A cross brace ties the two skids of a spray drone's landing gear. At each end a two-part clamp joins brace to skid. This is one part of the front clamp; it must hold the nuts while someone drives the screws from the other part's side.

Datum: where the two tube axes cross, x along the brace, both axes in the xy plane.

- Skid: 28 mm tube through the datum, 81.7° from the brace, measured from +x toward +y.
- Brace: 22 mm tube, beginning at x = 16, with a screw hole at x = 56.
- Other part: takes M4 screws at (27, -21), (27, 21) and (56, 0). Their heads bear at z = 7, 7 and 16.5 mm; the screws are 16, 16 and 35 mm long.
- Nuts: thin M4 lock nuts, 7 mm across flats and 5 mm high.
- The brace pulls or pushes with about 150 N in a hard landing.
- Mud and chemicals; 400 a year.

Two tubes that cross 8.3° off square give a shape that is awkward to mill, and 400 a year is few for a mould. Sintered PA12 needs no tool, and it doesn't scratch the tubes.

Half-round shells with a 4 mm wall cradle the skid over 54 mm and the brace as far as x = 70. A flat web joins them and carries the two outer screws. The part stops 0.6 mm short of the tubes' common plane, so the screws press on the tubes before the halves can touch.

The third screw goes right through the brace. It holds the 150 N by shape, so the grip on the brace needn't rely on friction in nylon, which creeps. Along the skid, friction still has to hold 150 N × cos 81.7° = 22 N. A 13 mm boss gives the third screw a flat seat under the round shell.

Hexagonal pockets, 7.3 mm across and 3 mm deep, keep the lock nuts from turning, so one tool does the job.

The nuts' seats lie 11, 11 and 30 mm from the screws' heads, so screws of 16, 16 and 35 mm end level with the 5 mm nuts, and their bevelled tips stay inside the locking rings, where the nuts could shake loose. The other part's designer is therefore asked for M4 screws of 20, 20 and 40 mm, which stand 4, 4 and 5 mm out of the nuts. The pockets are open behind the nuts and leave room for them. Sinking the nuts deeper instead would thin the nylon between the third nut and the brace, which is only 2.5 mm thick.

The model, in CadQuery:

```python
"""Front brace clamp, nut half."""

import math
import cadquery as cq

CLEARANCE = {3: 3.4, 4: 4.5, 5: 5.5, 6: 6.6, 8: 9}  # ISO 273, medium
FRAME_SLOPE = 13
LEG_D = 28
GEAR_LEAN = 9.3
LEG_SLOPE = 50
BRACE_D = 22
BRACE_SCREW = 56
CLAMP_WALL, CLAMP_SKID_L, CLAMP_BRACE_L, CLAMP_GAP, CLAMP_PLATE, GUSSET_SCREW = 4, 54, 70, 1.2, 7, (27, 21)


def tan(degrees):
    return math.tan(math.radians(degrees))


CLAMP_SCREWS = [(GUSSET_SCREW[0], -GUSSET_SCREW[1], CLAMP_PLATE), (*GUSSET_SCREW, CLAMP_PLATE), (BRACE_SCREW, 0, 16.5)]
NUT_TRAP = (7.3, 3)  # across flats and depth, for an M4 nut
half = -1

# x along the brace, the skid in the xy plane
skid = cq.Vector(tan(GEAR_LEAN) * math.sin(math.radians(FRAME_SLOPE + LEG_SLOPE)), 1, 0)
reach = CLAMP_SKID_L / 2
across_skid = cq.Plane(origin=(0, 0, 0), xDir=(0, 0, 1), normal=skid)

gusset = [(8, -reach + 3), (33, -reach - 2), (58, -11), (58, 11), (33, reach + 2), (8, reach - 3)]
gusset_sketch = cq.Sketch().polygon([*gusset, gusset[0]]).vertices("<Y or >Y").fillet(6)

clamp = (
    cq.Workplane(across_skid)
    .circle(LEG_D / 2 + CLAMP_WALL)
    .extrude(reach, both=True)
    .union(cq.Workplane("YZ").circle(BRACE_D / 2 + CLAMP_WALL).extrude(CLAMP_BRACE_L))
    .union(cq.Workplane("XY").placeSketch(gusset_sketch).extrude(CLAMP_PLATE, both=True))
    .union(cq.Workplane("XY", origin=(BRACE_SCREW, 0, 0)).circle(13 / 2).extrude(CLAMP_SCREWS[2][2], both=True))
    .cut(cq.Workplane(across_skid).circle(LEG_D / 2).extrude(CLAMP_SKID_L, both=True))
    .cut(cq.Workplane("YZ").circle(BRACE_D / 2).extrude(2 * CLAMP_BRACE_L))
)

nut_r = NUT_TRAP[0] / math.sqrt(3)  # to a corner
nut = [(nut_r * math.cos(math.radians(a)), nut_r * math.sin(math.radians(a))) for a in range(0, 360, 60)]

for x, y, z in CLAMP_SCREWS:
    hole = cq.Workplane("XY", origin=(x, y, -z)).circle(CLEARANCE[4] / 2).extrude(2 * z)
    trap = cq.Workplane("XY", origin=(x, y, -z)).polyline(nut).close().extrude(NUT_TRAP[1])
    clamp = clamp.cut(hole).cut(trap)

side = cq.Workplane("XY").box(200, 200, 50).translate((0, 0, half * (CLAMP_GAP / 2 + 25)))
result = clamp.intersect(side)
```
